- Closes the filler of a 10 L spray tank on a drone, by hand, in wet gloves. Datum: the filler's lip.
- Filler: 86 mm external thread, 3 mm pitch. The tank's neck begins 18 mm below the lip.
- Gasket: rubber, 85 mm outside, 2 mm thick, squeezed by 0.3 mm on the lip.
- Air must get in while the pump draws up to 3.5 L/min, yet no liquid may get out. A bought umbrella valve does this: 18 mm across, fitted from inside in a 6 mm hole through a 2.5 mm wall.
- Sun, crop chemicals, being dropped.
- 200 a year.

Polypropylene resists the same chemicals as the tank and is stiffer than polyethylene, which a flat lid needs. At 200 a year it is machined: outside and ribs on the mill, then the thread on the lathe.

The top is 2.5 mm thick, as the valve requires. A ring and eight ribs that run outward from it, all 2 mm high, stiffen it. The skirt reaches 18 mm below the gasket face and stops 1.7 mm short of the neck, so the gasket closes first. Thread fills the lower 13 mm, about four turns; above it a relief 86.6 mm wide lets the tool run out.

For gloves there are twelve grips, 95 mm across, on a 91.5 mm body.

Four 2 mm ports lie under the valve's umbrella. They open inside the ring, where there are no ribs, so all of their 12.6 mm² is free. At 3.5 L/min the air moves at 4.6 m/s, a loss of less than 0.5 mbar.

The part in FreeCAD (millimetres):

```python
"""Filler cap. z = 0 is the face that presses the gasket."""

import FreeCAD as App
import Part
from FreeCAD import Vector
from math import cos, radians, sin

FILLER_D = 86
FILLER_CAP_D, FILLER_GRIP_D, FILLER_GRIPS, FILLER_CAP_T, FILLER_SKIRT = 91.5, 95, 12, 2.5, 16
GASKET_T = 2
VENT_D = 6
VENT_PORT_D = 2
VENT_PORT_R = 6
FILLER_RELIEF, FILLER_RIB, RIB_RING, RIB_PITCH, RIB_T, FLUTE_R = (86.6, 5), 74, 30, 14, 2, 12


def polar(radius, angle):
    return radius * cos(radians(angle)), radius * sin(radians(angle))


def disc(diameter, bottom, top, at=(0, 0)):
    """A round piece along z, from bottom to top."""
    return Part.makeCylinder(diameter / 2, top - bottom, Vector(at[0], at[1], bottom))


VENT_PORTS = [polar(VENT_PORT_R, a) for a in (0, 90, 180, 270)]
FILLER_DEPTH = FILLER_SKIRT + GASKET_T

top, (relief, wide) = FILLER_CAP_T, FILLER_RELIEF

# Fluted grip
flutes = [
    disc(2 * FLUTE_R, -FILLER_DEPTH - 1, 1, polar(FILLER_CAP_D / 2 + FLUTE_R + 0.2, i * 360 / FILLER_GRIPS))
    for i in range(FILLER_GRIPS)
]
grip = disc(FILLER_GRIP_D, -FILLER_DEPTH, 0).cut(flutes)

# Round body with its bevelled top edge
body = disc(FILLER_CAP_D, -FILLER_DEPTH, top - 1)
bevel = Part.makeCone(FILLER_CAP_D / 2, FILLER_CAP_D / 2 - 1, 1, Vector(0, 0, top - 1))

# Ribs and ring on top, open inside the ring
ribs = []
for offset in (-RIB_PITCH / 2, RIB_PITCH / 2):
    ribs.append(Part.makeBox(FILLER_RIB, RIB_T, RIB_T, Vector(-FILLER_RIB / 2, offset - RIB_T / 2, top)))
    ribs.append(Part.makeBox(RIB_T, FILLER_RIB, RIB_T, Vector(offset - RIB_T / 2, -FILLER_RIB / 2, top)))
ribs = disc(RIB_RING, top, top + RIB_T).multiFuse(ribs)
ribs = ribs.cut(disc(RIB_RING - 2 * RIB_T, top - 1, top + RIB_T + 1))

cap = grip.multiFuse([body, bevel, ribs]).removeSplitter()

# Bore with its relief, then the vent and its ports
cap = cap.cut(disc(FILLER_D, -FILLER_DEPTH - 1, 0))
cap = cap.cut(disc(relief, -wide, 0))
cap = cap.cut(disc(VENT_D, -2 * top, 2 * top))
for port in VENT_PORTS:
    cap = cap.cut(disc(VENT_PORT_D, -1, top + 1, port))

result = cap.removeSplitter()
Part.show(result)
```
